- Main housing of a pluggable optical module. Datum: rear tip, x forwards; heat-sink face z=0; centre plane y=0.
- Cage: section 18.35×8.5 up to x 52.4; stop face x 4.2; two side flaps catch at x 33.8, 125 N in all.
- Cover: meets at z 7; front posts reach down to z 6.6 ahead of x 69.4; M1.6×6 screws at x 58.2, y ±7 and x 9.5, y 0.
- Board: 1 thick, lower face z 5.25; 16.4 wide up to x 16.5, 14.8 to x 28, 11.4 to x 43; 3.6 hole at x 9.5, y 0; 2 mm notches at x 13, |y| over 7.1, take 60 N.
- Release slider: 0.4 arms, outside |y| 9.15, z 1.6–6.9, dipping 1.05 at x 34 and rising rearwards at 30° to tips 2.1 high that end at x 31.65; bridge at x 64.1–70.6, z −0.85; travel 1.9.
- Springs: 1.5×8 from x 54.8 back to 46.8, |y| 7.7, z 4.25.
- Receptacle: axis z 4.4; ears 1.4×14.8 at x 63.6 ±0.25, 40 N; sealing ring x 57.
- Plug sleeve: 12.4×7.7.
- Pads: two 9×2.6×1, x 21.7, |y| 6.15.
- Fibre ribbon: 3.1×0.3, from receptacle to board, passes x 51–52 at z 4.4.
- Side label: 15.8×4.7×0.05, on one side, x 20.3, z 4.5.
- 0–70 °C; 100,000 yearly.

The shell must latch, guide a slider and conduct heat in one piece, so I die-cast it in zinc and plate it with nickel. Side slides form the slider's grooves and the flap pockets; the screw holes are drilled and tapped.

Each pocket's shoulder is 1.225 mm deep and 3.0 mm high beside the notch for the slider's tip. The slider's arm leaves 0.65 mm of it, so 62.5 N gives 32 MPa. A bevel behind the shoulder's edge lets the lifted flap leave.

Keys for the board start 7.6 mm from the centre, which leaves room for 0.5 mm radii in the notches. Pedestals stand 0.8 mm from the board, so the 1 mm pads are squeezed by 20%.

The ear grooves are 1.9 mm long: 1.4 mm of ear plus 0.25 mm each way for setting the port. The mouth is 13.2 mm wide, so the plug's sleeve passes. The floor over the heat-sink face is 0.8 mm thick.

The part in CadQuery (millimetres):

```python
"""Shell. x = 0 at the rear tip, but x runs rearwards here, so the brief's x values are negative."""

import cadquery as cq
from math import radians, tan

HALF, HEIGHT, SHOULDER = 18.35 / 2, 8.5, -52.4
STOP, STOP_HALF, STOP_DEPTH = -4.2, 8.1, 1.6
LATCH, LATCH_LEAD = STOP - 29.6, (0.6, 0.25)  # the lifted flaps leave over this lead, long and deep
CARD_HALF = 16.4 / 2
CARD_T = 1.0
CARD_BACK = HEIGHT - 2.25
CARD_FACE = CARD_BACK - CARD_T
FRONT, NOSE_UP, NOSE_DOWN, SEAM = -70.8, 1.6, 0.9, 7.0
WALL_END, LIP, EDGE = -8.3, 2.5, 0.3
LIP_HOLE, LIP_HOLE_Y = 1.6, 6.2
POST, POST_FOOT = -69.4, 6.6
DRAFT, CORE_DRAFT, MOUTH_DRAFT, LEDGE_DRAFT = 1, 2, 1.5, 3
FIT, PLAY, ROOM = 0.03, 0.1, 0.15  # a side in close seats; in guides; where pieces must not touch
FLOOR = 0.8
CORNER = 0.5
BAY_FRONT, BAY_REAR = -51, WALL_END - 1.1
BAY_NECK, BAY_HALF, PEDESTAL_Y, PEDESTAL_END = 5.9, 7.4, 4.8, -16.9
KEY_X = -13
KEY_L = 2
LEDGE = 7.6
BOSS_D, TRACK_ROOM = 3.2, 0.3
RING_X = -57
RING_GAP = 0.75
RING_SEAT = 1.8
SCREW_D = 1.6
SCREW_PITCH = 0.35
SCREW_L = 6
HEAD_D = 2.4
SINK_D = 2.8
SCREWS = [(-58.2, -7, HEIGHT + NOSE_UP), (-58.2, 7, HEIGHT + NOSE_UP), (-9.5, 0, HEIGHT)]
HEAD_SUNK, TAP_ROOM = (SINK_D - HEAD_D) / 2, 0.6
THREAD_DEPTH = [SEAM - (z - HEAD_SUNK - SCREW_L) + 2 * SCREW_PITCH for _, _, z in SCREWS]
STRIP, BEND_R, ARM_OUT = 0.4, 0.4, 9.15
GROOVE = ARM_OUT - STRIP - PLAY
ARM_LOW, ARM_HIGH, ARM_END = 1.6, 6.9, LATCH - 0.6
ARM_Z = (ARM_LOW + ARM_HIGH) / 2
RAMP = -40
RAMP_ANGLE = 10
DIP = 1.05
POCKET = ARM_OUT - STRIP - DIP  # the floor that carries the arm's end under a flap
NOTCH_END = -31.5
NOTCH_H = 2.5
BRIDGE_END = -64.1
BRIDGE_Z = -0.85
BRIDGE_SEAT = BRIDGE_Z + STRIP + ROOM
HOOK_FRONT = -67.5
HOOK_END = -63
STROKE = HOOK_FRONT - POST  # the hooks stop at the cover's front posts
LUG_X = -46.8
SPRING_D = 1.5
SPRING_L = 8
SPRING_Y = 7.7
SPRING_SEAT, SPRING_ROOM = LUG_X - SPRING_L, SPRING_D + 0.2
AXIS, CATCH = 4.4, -69.5
OPTICAL = CATCH + 8.3
MOUTH_HALF, MOUTH_H = 6.6, 8.1
BODY_REAR = OPTICAL + 0.8
BODY_W = 10.6
EAR_X, EAR_L, EAR_HALF, PORT_SET = -63.6, 1.4, 7.4, 0.25  # the port is set to the jumper's length, so far each way, and its ears bedded in epoxy
BARREL_W = 8.2
BARREL_H = 4.4
BARREL_R = 1
YOKE_T = 1.8
YOKE_BEVEL = 0.7
PIN_L = 11
PIN_OUT = 2.2
PORT_WALL = OPTICAL + PIN_L - PIN_OUT + PORT_SET
SLOT_HALF = 1.85
SLOT_H = 1
YOKE_ROOM = BODY_REAR + YOKE_T - YOKE_BEVEL + PLAY
MOUTH = [(FRONT - 1, MOUTH_HALF), (EAR_X + 1.6, MOUTH_HALF), (OPTICAL + 0.2, 5.9), (YOKE_ROOM, 5.9), (YOKE_ROOM + 1.2, 4.7), (PORT_WALL, 4.7)]
BOARD_STEP = -28
BOARD_WIDE = -16.5
BOARD_WAIST = 7.4
REST_END, REST_Y = -26.5, 6.8  # where the castings grip the corners at the board's step
PAD_GAP = 0.8
SIDE_LABEL_AT, SIDE_LABEL = (-20.3, 4.5), (15.8, 4.7)
SIDE_RECESS, SIDE_RAMP = 0.1, 1  # the cage's flap passes over the sunk label and leaves by a ramp


def both_sides(half):
    """A closed outline from its half on the +y side."""
    return [*[(x, -y) for x, y in half], *half[::-1]]


def span(x0, x1, y0, y1, z0, z1):
    """A block from corner to corner."""
    return cq.Workplane("XY", origin=(x0, y0, z0)).box(x1 - x0, y1 - y0, z1 - z0, centered=False)


def pair(x0, x1, y0, y1, z0, z1):
    """The same block on both sides."""
    return span(x0, x1, y0, y1, z0, z1).union(span(x0, x1, -y1, -y0, z0, z1))


def level(body, z, direction=None):
    """The edges that lie at this height."""
    def lies(edge):
        box = edge.BoundingBox()
        return abs(box.zmin - z) < 0.01 and abs(box.zmax - z) < 0.01

    return body.edges(direction).filter(lies)


def rounded(half, radius=CORNER):
    """A symmetric outline with round corners."""
    outline = cq.Wire.makePolygon([cq.Vector(x, y, 0) for x, y in both_sides(half)], close=True)
    return cq.Sketch().face(outline).vertices().fillet(radius)


def core(plan, z, draft):
    """A drafted core that widens upwards from its plan at this height."""
    return cq.Workplane("XY", origin=(0, 0, z)).placeSketch(plan).extrude(SEAM, taper=-draft)


def round_barrel(gap):
    """Width, height and corner radius of an outline that stands off the receptacle's barrel at the port gasket."""
    gap -= (RING_X - BODY_REAR) * tan(radians(DRAFT))
    return BARREL_W + 2 * gap, BARREL_H + 2 * gap, BARREL_R + gap


def ring_seat(low, high):
    """A saddle across the mouth that squeezes the port gasket."""
    width, height, radius = round_barrel(RING_GAP)
    barrel = cq.Workplane("XY", origin=(RING_X, 0, AXIS)).box(2 * RING_SEAT, width, height).edges("|X").fillet(radius)
    return span(RING_X - RING_SEAT / 2, RING_X + RING_SEAT / 2, -BODY_W / 2, BODY_W / 2, low, high).cut(barrel)


lean, mouth_floor = tan(radians(DRAFT)), AXIS - MOUTH_H / 2
shell = (
    cq.Workplane("XZ", origin=(0, HALF, 0))
    .polyline([
        (FRONT, BRIDGE_SEAT), (BRIDGE_END, BRIDGE_SEAT), (BRIDGE_END, -NOSE_DOWN), (SHOULDER, -NOSE_DOWN), (SHOULDER, 0), (0, 0), (0, LIP),
        (WALL_END + (SEAM - LIP) * lean, LIP), (WALL_END, SEAM), (POST + ROOM, SEAM), (POST + ROOM, POST_FOOT - ROOM),
        (FRONT + (POST_FOOT - mouth_floor) * lean, POST_FOOT - ROOM), (FRONT, mouth_floor),
    ])
    .close()
    .extrude(2 * HALF)
)
# The long bottom edges and the rear end's cross edges
shell = (
    shell.edges("|X or |Y")
    .filter(lambda e: e.Center().x > -0.01
            or (abs(e.Center().y) > HALF - 0.01 and e.Center().z < 0.1 and e.Center().x > BRIDGE_END))
    .fillet(EDGE)
)

# Recess and stop face for the cage's tab
shell = shell.cut(span(STOP, 1, -STOP_HALF, STOP_HALF, -1, STOP_DEPTH))
lip_holes = (
    cq.Workplane("XY", origin=(0, 0, STOP_DEPTH))
    .pushPoints([(STOP + LIP_HOLE / 2, -LIP_HOLE_Y), (STOP + LIP_HOLE / 2, LIP_HOLE_Y)])
    .rect(LIP_HOLE, LIP_HOLE)
    .extrude(LIP)
    .edges("|Z")
    .fillet(CORNER)
)
shell = shell.cut(lip_holes)

# Grooves for the slider, ending in the latch pockets
groove = (
    cq.Workplane("XY", origin=(0, 0, ARM_LOW - PLAY))
    .polyline([
        (FRONT - 1, GROOVE), (RAMP - STROKE, GROOVE), (RAMP - STROKE + (GROOVE - POCKET) / tan(radians(RAMP_ANGLE)), POCKET), (LATCH, POCKET),
        (LATCH, HALF - LATCH_LEAD[1]), (LATCH + 2 * LATCH_LEAD[0], HALF + LATCH_LEAD[1]), (FRONT - 1, HALF + 1),
    ])
    .close()
    .extrude(SEAM)
)
shell = shell.cut(groove).cut(groove.mirror("XZ"))
shell = shell.cut(pair(ARM_END, NOTCH_END, POCKET, HALF, ARM_Z - NOTCH_H / 2, ARM_Z + NOTCH_H / 2))
shell = shell.cut(pair(FRONT, BRIDGE_END, GROOVE, HALF, -NOSE_DOWN, ARM_LOW))
shell = level(shell, BRIDGE_SEAT, "|X").fillet(BEND_R)

# Reliefs for the slider's inside radii, and spring pockets
shell = shell.cut(pair(FRONT, BRIDGE_END + ROOM, GROOVE, HALF, -NOSE_DOWN, ARM_LOW))
shell = shell.cut(pair(POST, HOOK_END + 0.2, GROOVE - EDGE, HALF, SEAM - EDGE, SEAM))
shell = shell.cut(pair(SPRING_SEAT, LUG_X + STRIP + 0.3, SPRING_Y - SPRING_ROOM / 2, HALF, ARM_Z - SPRING_ROOM / 2 - ROOM, SEAM))

# Recess for the side label
x, half = SIDE_LABEL_AT[0], SIDE_LABEL[0] / 2 + ROOM
label = (
    cq.Workplane("XY", origin=(0, 0, SIDE_LABEL_AT[1] - SIDE_LABEL[1] / 2 - ROOM))
    .polyline([(x - half, -HALF), (x + half + SIDE_RAMP, -HALF), (x + half, SIDE_RECESS - HALF), (x - half, SIDE_RECESS - HALF)])
    .close()
    .extrude(SEAM)
)
shell = shell.cut(label)

# Port mouth with the gasket's saddle, grooves for the receptacle's ears, and the ribbon's slot
shell = shell.cut(core(rounded(MOUTH, 0.4), mouth_floor, MOUTH_DRAFT))
shell = level(shell, mouth_floor).filter(lambda e: e.Center().x > FRONT + 0.1).fillet(EDGE)
shell = shell.union(ring_seat(mouth_floor, AXIS))
ears = rounded([(EAR_X - EAR_L / 2 - PORT_SET, EAR_HALF + PLAY), (EAR_X + EAR_L / 2 + PORT_SET, EAR_HALF + PLAY)], 0.2)
shell = shell.cut(core(ears, mouth_floor, MOUTH_DRAFT))
slot_low, slot_top = AXIS - SLOT_H / 2, SLOT_HALF + SEAM * tan(radians(CORE_DRAFT))
slot = (
    cq.Workplane("YZ", origin=(PORT_WALL - 0.5, 0, 0))
    .polyline([(-SLOT_HALF, slot_low), (SLOT_HALF, slot_low), (slot_top, slot_low + SEAM), (-slot_top, slot_low + SEAM)])
    .close()
    .extrude(2)
)
shell = shell.cut(slot)

# Behind the saddle the floor rises to the bay's, and keeps its wall over the nose's step
shell = shell.union(span(RING_X, BAY_FRONT, -BODY_W / 2, BODY_W / 2, mouth_floor, FLOOR))
shell = level(shell, FLOOR).filter(lambda e: e.Center().x > RING_X + RING_SEAT).fillet(EDGE)

# Bay for the board, with pedestals for the thermal pads, ledges, keys and the rear screw's boss
bay = rounded([(BAY_FRONT, BAY_NECK), (REST_END, BAY_NECK), (REST_END, PEDESTAL_Y), (PEDESTAL_END, PEDESTAL_Y), (PEDESTAL_END, BAY_HALF), (BAY_REAR, BAY_HALF)])
shell = shell.cut(core(bay, FLOOR, CORE_DRAFT))
shell = level(shell, FLOOR).filter(lambda e: BAY_FRONT - 0.1 < e.Center().x < WALL_END).fillet(EDGE)
waist = rounded([(BOARD_STEP - 0.3, BOARD_WAIST + PLAY), (KEY_X, BOARD_WAIST + PLAY)])
shell = shell.cut(core(waist, CARD_FACE - PAD_GAP, CORE_DRAFT))
shell = shell.union(pair(BOARD_STEP - 0.5, REST_END, REST_Y, CARD_HALF, CARD_FACE - PAD_GAP, CARD_FACE))
wide = rounded([(BOARD_WIDE - 0.3, CARD_HALF + PLAY), (STOP, CARD_HALF + PLAY)])
shell = shell.cut(core(wide, CARD_FACE, LEDGE_DRAFT))
shell = shell.cut(span(BAY_REAR - 0.5, STOP, -LEDGE, LEDGE, CARD_FACE - TRACK_ROOM, SEAM))
key_half = (KEY_L - FIT) / 2
shell = shell.union(pair(KEY_X - key_half, KEY_X + key_half, LEDGE, 2 * (CARD_HALF + PLAY) - LEDGE, CARD_FACE, CARD_BACK - PLAY))
shell = level(shell, CARD_BACK - PLAY, "|Y").chamfer(EDGE)
boss = (
    cq.Workplane("XY", origin=(*SCREWS[2][:2], FLOOR))
    .circle(BOSS_D / 2 + (SEAM - FLOOR) * tan(radians(CORE_DRAFT)))
    .extrude(SEAM - FLOOR, taper=CORE_DRAFT)
)
shell = shell.union(boss)
for (x, y, _), depth in zip(SCREWS, THREAD_DEPTH):
    top = cq.Workplane("XY", origin=(x, y, SEAM))
    shell = shell.cut(top.circle(SCREW_D / 2).extrude(-depth))
    top = cq.Workplane("XY", origin=(x, y, SEAM))
    shell = shell.cut(top.circle((SCREW_D - SCREW_PITCH) / 2).extrude(-depth - TAP_ROOM))

result = shell
```
